An indoor delivery robot needs a removable cover for the left side of its base, 200 a year. With y along the robot from its middle and z from the floor, the cover fills the space between end panels at y = ±228.3 and between z = 125 and 217. It lies on steel hangers at x = 247, tapped M3 at y = ±220, z = 137 and 209, and must be flush with its neighbours at x = 250. A service hatch of 127 by 67 mm, corners R4.5, sits flush in it at y = -145, z = 172. An emergency stop button is reached through a recess whose mouth is 90 by 66 mm, corners R26, at y = 162, z = 172; the recess is bonded behind the cover, as are the hatch's frame and two stiffening ribs along the long edges. It sees knocks, palms and wet cloths.

Hangers at 247 and a flush face at 250 leave 3 mm, so this is a flat piece of 3 mm white ABS, 456 by 92 mm. I rout it on a CNC machine: outline, openings and holes come in one clamping with a 3 mm cutter and no special tool, and the sheet is coloured through, so it needs no paint. It must not be laser-cut: ABS melts and browns at the edges, and its fumes contain hydrogen cyanide. ABS also bonds well to a recess and ribs of the same plastic.

The hatch opening is 128 by 68 mm with R5 corners, an even gap of 0.5 mm. The recess opening matches its mouth exactly. What remains above the hatch is a strip of only 11 mm, and 13 mm below it. Alone these would bend under a palm; the ribs and the frame bonded behind carry them. Four 3.4 mm holes take the M3 screws, 8 mm from the short edges, so the whole side comes off from outside.

CAD program (FreeCAD, mm):

```python
"""Left panel."""

import FreeCAD as App
import Part
from FreeCAD import Vector

PANEL_T = 3
CLEAR = {3: 3.4, 4: 4.5, 5: 5.5, 6: 6.6, 8: 9, 12: 13}
HALF_W = 250
SEAM_Z = 125
BAND_Z = 217
SIDE_HALF, SIDE_SCREW_Y, SIDE_SCREW_Z = 228, 220, (137, 209)
HATCH_Y = -145
HATCH_Z = 172
HATCH_L = 128
HATCH_H = 68
CUP_Y = 162
CUP_Z = 172
CUP_L = 90
CUP_H = 66
CUP_R = 26


def oblong(length, height, r, at):
    """A rectangle with round corners, as thick as the panel."""
    corner = Vector(SIDE, at[0] - length / 2, at[1] - height / 2)
    block = Part.makeBox(PANEL_T, length, height, corner)
    edges = [e for e in block.Edges if abs(e.BoundBox.Center.x - SIDE - PANEL_T / 2) < 1e-3 and e.Length < PANEL_T + 1e-3]
    return block.makeFillet(r, edges)


def holes(d, spots):
    """Round holes through the panel."""
    return [Part.makeCylinder(d / 2, PANEL_T, Vector(SIDE, y, z), Vector(1, 0, 0)) for y, z in spots]


SIDE = HALF_W - PANEL_T  # inner face of the left side panel
SIDE_SCREWS = [(s * SIDE_SCREW_Y, z) for s in (-1, 1) for z in SIDE_SCREW_Z]


def side_panel():
    panel = Part.makeBox(PANEL_T, 2 * SIDE_HALF, BAND_Z - SEAM_Z, Vector(SIDE, -SIDE_HALF, SEAM_Z))
    return panel.cut(holes(CLEAR[3], SIDE_SCREWS))


part = side_panel()
part = part.cut(oblong(HATCH_L, HATCH_H, 5, (HATCH_Y, HATCH_Z)))
part = part.cut(oblong(CUP_L, CUP_H, CUP_R, (CUP_Y, CUP_Z)))

result = part
Part.show(result)
```
